Along the top and bottom of each face of a six-sided drum, something must join the upright gearbox wall to the horizontal plate. One part serves both places, turned over. Measure from the line where the wall's inner face meets that plate, at the middle of the face.

- Horizontal plate: 9 mm holes, 17 inward, at 77 and 137 to each side.
- Wall: 9 mm holes, 21 up, in the middle and at 57 to each side.
- Corner covers: M4 screws, 21 up, at 97 and 147 to each side. The covers start to curve at 168.
- A gearbox flange behind the wall begins 56 up.
- Each wall screw carries up to 1.0 kN in shear, and the row together 1.5 kN outward.
- Every screw is driven from outside the drum, with no hand behind it.
- 480 a year.

An angle does this job, and at 480 a year a bent one needs no tool of its own. I cut it from 4 mm S235 and bend it once, with an inner radius of 4.

Both legs are 38 wide. The upright one ends 18 mm short of the gearbox flange. The length of 320 carries the outermost cover screws at 147 and stops at 160, before the covers begin to curve.

Nobody can hold a nut behind the wall, so the M8 screws run into press nuts, in seven holes of 10.5: four in the foot and three in the upright leg. The cover screws carry little, and 4 mm of sheet is enough for an M4 thread. All these holes lie near the bend, which could pull them out of shape, so they are drilled and tapped after bending.

The hole pattern is symmetrical about the middle, so the same piece fits at top and bottom. Two 6 mm holes in the foot stay free.

The model, in CadQuery:

```python
"""Rail."""

import cadquery as cq

PRESS_NUT_HOLE = 10.5
DRUM_R = 360
DRUM_H = 202
RAIL_T, RAIL_BEND, RAIL_LEG, RAIL_L = 4, 4, 38, 320
RAIL_SPARE, RAIL_SPARE_D = (340, 20), 6
RIM_SCREW_R, RIM_SCREWS = 343, (77, 137)
SCREW_ROW = 80  # wall and cover screws, above and below the drum's mid-height
WALL_SCREWS, COVER_SCREWS = (-57, 0, 57), (97, 147)


def both(values):
    return [sign * v for sign in (-1, 1) for v in values]


def angle_section(leg, foot, t, bend, plane):
    """A bent angle with its heel at the origin: the foot toward -x, the leg toward +y."""
    r = bend + t
    return (
        plane.moveTo(-foot, 0)
        .lineTo(-r, 0)
        .tangentArcPoint((0, r), relative=False)
        .lineTo(0, leg)
        .lineTo(-t, leg)
        .lineTo(-t, r)
        .tangentArcPoint((-r, t), relative=False)
        .lineTo(-foot, t)
        .close()
    )


FLANGE_SCREWS = [(RIM_SCREW_R, y) for y in both(RIM_SCREWS)]
RAIL_ROW = DRUM_H / 2 - SCREW_ROW

foot_holes = (
    cq.Workplane("XY")
    .pushPoints([(x - DRUM_R, y) for x, y in FLANGE_SCREWS])
    .circle(PRESS_NUT_HOLE / 2)
    .extrude(RAIL_T)
    .pushPoints([(RAIL_SPARE[0] - DRUM_R, y) for y in both(RAIL_SPARE[1:])])
    .circle(RAIL_SPARE_D / 2)
    .extrude(RAIL_T)
)
leg_holes = (
    cq.Workplane("YZ")
    .pushPoints([(y, RAIL_ROW) for y in WALL_SCREWS])
    .circle(PRESS_NUT_HOLE / 2)
    .extrude(-RAIL_T)
    .pushPoints([(y, RAIL_ROW) for y in both(COVER_SCREWS)])
    .circle(4 / 2)
    .extrude(-RAIL_T)
)

rail = (
    angle_section(RAIL_LEG, RAIL_LEG, RAIL_T, RAIL_BEND, cq.Workplane("XZ", origin=(0, RAIL_L / 2, 0)))
    .extrude(RAIL_L)
    .cut(foot_holes)
    .cut(leg_holes)
)

result = rail
```
